This is the body of a small peristaltic pump for 35% peroxide, turning at 3.5 to 42 rpm.

Datum: the motor's front face and its horizontal shaft. The motor has a 22 mm pilot, 2 mm high, and four M3 threads on a 31 mm square. A 2.66 mm bracket with a 28.6 mm hole lies between. The rotor is 50 mm across, from 7.8 to 16.8 mm. Its set screw, at 12.3 mm, is tightened from above. Three rollers reach out to a radius of 23.8 mm, and their screw heads end at 26.5 mm.

The silicone tube, 4.8 mm outside with 1.6 mm walls, lies 21.8 mm from the motor's face. It runs round the lower half and leaves upward on both sides, and must be squeezed to 2.7 mm. Clips on it start 34.5 mm above the shaft and should stop it creeping. If it splits, the liquid must leave downward by an M8 nozzle, not by the motor. 120 a year.

Rollers at 23.8 mm and a tube squeezed to 2.7 mm give a track radius of 26.5 mm, which presses the two walls together by 16%. That gap must be true all round, so the body is centred on the motor itself. A 28 mm spigot reaches 2.4 mm back through the bracket, and its 22.04 mm bore fits the pilot.

Acetal mills cleanly and holds this size, but 35% peroxide attacks it, and a split tube wets the track and the drain's thread. So the body is milled from PVDF, which resists peroxide and can be milled to the same sizes. The stock costs more, and the body weighs 115 g instead of 91 g. At 120 a year, a mould would not pay. The block is 68 mm square and 25 mm deep, with a 4 mm floor for four countersunk motor screws.

Two 4.6 mm slots grip the 4.8 mm tube where it leaves, and after 0.5 mm of creep the clips meet the top edge, 34 mm above the shaft. A 5.5 mm hole in the top admits the key for the set screw. The M8 drain is at the lowest point of the track, 15 mm below the pilot, so a leak runs out before it can reach the motor. M3 threads in the corners hold a cover.

The part in OpenSCAD (millimetres):

```openscad
// Pump housing, milled from PVDF: 35% peroxide from a split tube would attack acetal.

$fn = 96;
eps = 0.01;

PITCH_M3 = 0.5;
CLEARANCE_M3 = 3.4;
CLEARANCE_M5 = 5.5;

function four(x, y) = [for (i = [-x, x], j = [-y, y]) [i, j]];

MOTOR_PILOT = 22;
MOTOR_SCREWS = four(15.5, 15.5);
BRACKET_T = 2.66;
HOUSING = 68;
HOUSING_H = 25;
HOUSING_FLOOR = 4;
TRACK_R = 26.5;
COVER_SCREWS = four(29.5, 29.5);
HOUSING_CORNER = 6;
COVER_THREAD = 9;
SINK_M3 = 6.8;
// reaches through the bracket, and centres the track on the motor's pilot
HOUSING_SPIGOT_D = 28;
HOUSING_SPIGOT_L = 2.4;
TUBE_D = 4.8;
TUBE_SLOT = 4.6;
TUBE_R = TRACK_R - TUBE_D / 2;
ROTOR_T = 9;
ROTOR_Z = 7.8;
SPACER_H = 2.5;
BEARING = [4, 13, 5];  // 624
BEARING_Z = ROTOR_Z + ROTOR_T + SPACER_H;
TUBE_Z = BEARING_Z + BEARING[2] / 2;
PUMP_DRAIN_D = 8;

HOUSING_TOP = BRACKET_T + HOUSING_H;
SET_SCREW_Z = ROTOR_Z + ROTOR_T / 2;
TRACK_WALL = HOUSING / 2 - TRACK_R;
PILOT_HOLE = MOTOR_PILOT + 0.04;
SLOT_X = TUBE_R - 0.1;
SLOT_FLOOR = TUBE_Z - TUBE_D / 2;

// What drill and tap take out below z = 0.
module blind_thread(d, pitch, depth) {
    core = d - pitch;
    drilled = depth + 3 * pitch;
    rotate_extrude()
        polygon([
            [0, eps], [d / 2, eps], [d / 2, -depth], [core / 2, -depth],
            [core / 2, -drilled], [0, -drilled - core / 2 / tan(59)]
        ]);
}

// A through hole with a 90 degree countersink, down from z = 0.
module countersunk_hole(d, sink_d, depth) {
    translate([0, 0, -depth - eps])
        cylinder(h = depth + 2 * eps, d = d);
    translate([0, 0, -sink_d / 2])
        cylinder(h = sink_d / 2 + eps, r1 = 0, r2 = sink_d / 2 + eps);
}

module body() {
    translate([0, 0, BRACKET_T])
        linear_extrude(HOUSING_H)
            offset(r = HOUSING_CORNER)
                square(HOUSING - 2 * HOUSING_CORNER, center = true);
    translate([0, 0, BRACKET_T - HOUSING_SPIGOT_L])
        cylinder(h = HOUSING_SPIGOT_L + eps, d = HOUSING_SPIGOT_D);
}

module housing() {
    difference() {
        body();

        translate([0, 0, BRACKET_T + HOUSING_FLOOR])
            cylinder(h = HOUSING_H - HOUSING_FLOOR + eps, r = TRACK_R, $fn = 192);
        translate([0, 0, BRACKET_T - HOUSING_SPIGOT_L - eps])
            cylinder(h = HOUSING_H + HOUSING_SPIGOT_L + 2 * eps, d = PILOT_HOLE);

        // slots that grip the tube
        for (x = [-SLOT_X, SLOT_X])
            translate([x - TUBE_SLOT / 2, 0, SLOT_FLOOR])
                cube([TUBE_SLOT, HOUSING, HOUSING_TOP - SLOT_FLOOR + eps]);

        for (p = MOTOR_SCREWS)
            translate([p[0], p[1], BRACKET_T + HOUSING_FLOOR])
                countersunk_hole(CLEARANCE_M3, SINK_M3, HOUSING_FLOOR);

        for (p = COVER_SCREWS)
            translate([p[0], p[1], HOUSING_TOP])
                blind_thread(3, PITCH_M3, COVER_THREAD);

        // for the key of the set screw
        translate([0, HOUSING / 2 + eps, SET_SCREW_Z])
            rotate([90, 0, 0])
                cylinder(h = TRACK_WALL + 2 + eps, d = CLEARANCE_M5);

        // at the lowest point of the track, beside the tube and 15 below the motor's pilot
        translate([0, -HOUSING / 2 - eps, SET_SCREW_Z])
            rotate([-90, 0, 0])
                cylinder(h = TRACK_WALL + 2 + eps, d = PUMP_DRAIN_D);
    }
}

housing();
```
